- Makes the rotating ring of a pump's shaft seal turn with the shaft, while the ring stays free to slide as it wears. It also backs the seal's spring.
- Datum: a shoulder on the shaft where 12 mm steps down to 10 mm, z = 0; positive toward the seal.
- Shaft beyond the shoulder: 10 mm with two flats 8.4 mm apart. The first impeller clamps this part against the shoulder.
- Spring: 16 mm outside, z = 0 to 12; free length 16 mm, 26 N as fitted.
- Washer: 19 mm across, z = 12 to 13.
- Rotating ring: 24 mm across, z = 13 to 21, with two opposite slots 5.3 mm wide, open outward from 9.9 mm radius.
- Standing ring: begins at z = 21.
- Friction torque at 16 bar, taking a coefficient of 0.1: (1.6 × 170 mm² + 26) N × 0.1 × 8 mm = 0.24 N m.
- Clean water to 80 °C. 20,000 a year.

The part needs a flat seat for the spring and two fingers that reach past it, so it is stamped and bent from 1 mm sheet. It stands in the pumped water, hence 316.

The middle is a 16 mm square, which supports the whole 16 mm spring; a strip as narrow as the fingers would not. Its bore has two flats, 8.5 mm apart, and takes the torque from the shaft.

The two prongs are 5 mm wide and stand 20.6 mm apart inside, so the 19 mm washer slides between them. They are 19 mm long and engage the ring's slots by 6 mm. If the spring pushes the ring out to its free length during fitting, 2 mm still engages. The tips also stay 2 mm short of the standing ring.

Each prong carries 0.24 / (2 × 0.0108) = 11 N. Bent edgewise that gives at most 11 × 19 / (1 × 5² / 6) = 50 MPa in the prong. The short flat between the square and the bend is worse off, since there the load twists the sheet. With the load at the tip the twist is 11 × 19.5 = 215 N mm, which gives 215 / (0.29 × 5 × 1²) = 148 MPa in shear. Annealed 316 yields at about 120 MPa in shear, so the skin can yield there. The full section gives way only at 120 × 1² × (3 × 5 - 1) / 6 = 280 N mm, so the prong still drives the ring, with 1.3 times the strength it needs.

CAD program (OpenSCAD, mm):

```openscad
// Seal driver. z = 0 is the face that bears on the shaft's shoulder; the seal lies toward -z, opposite to the brief.

$fn = 96;

STACK_D = 10;
STACK_FLATS = 8.4;
PRONG_W = 5;
PRONG_X = 10.3;
PRONG_LEN = 19;  // the prongs stay in their slots when the spring is free
DRIVER_W = 16;
DRIVER_T = 1;
DRIVER_R = 2;
eps = 0.01;

// An upright outline with its top corners rounded by r about (-x, z) and (x, z).
module arch(x, z, r, bottom) {
    hull() {
        for (side = [-1, 1])
            translate([side * x, z]) circle(r);
        translate([-x - r, bottom]) square([2 * (x + r), z - bottom]);
    }
}

// The section of sheet bent down at both ends, with inside radius bend.
module strip(thickness, bend) {
    x = PRONG_X - bend;
    difference() {
        arch(x, -bend, bend + thickness, -PRONG_LEN);
        arch(x, -bend, bend, -PRONG_LEN - eps);
    }
}

// The bore that takes the flats of the shaft.
module double_d(play) {
    intersection() {
        circle(d = STACK_D + play);
        square([2 * STACK_D, STACK_FLATS + play], center = true);
    }
}

difference() {
    union() {
        rotate([90, 0, 0])
            linear_extrude(PRONG_W, center = true)
                strip(DRIVER_T, DRIVER_T);
        linear_extrude(DRIVER_T)
            offset(r = DRIVER_R)
                square(DRIVER_W - 2 * DRIVER_R, center = true);
    }
    translate([0, 0, -eps])
        linear_extrude(DRIVER_T + 2 * eps)
            double_d(0.1);
}
```
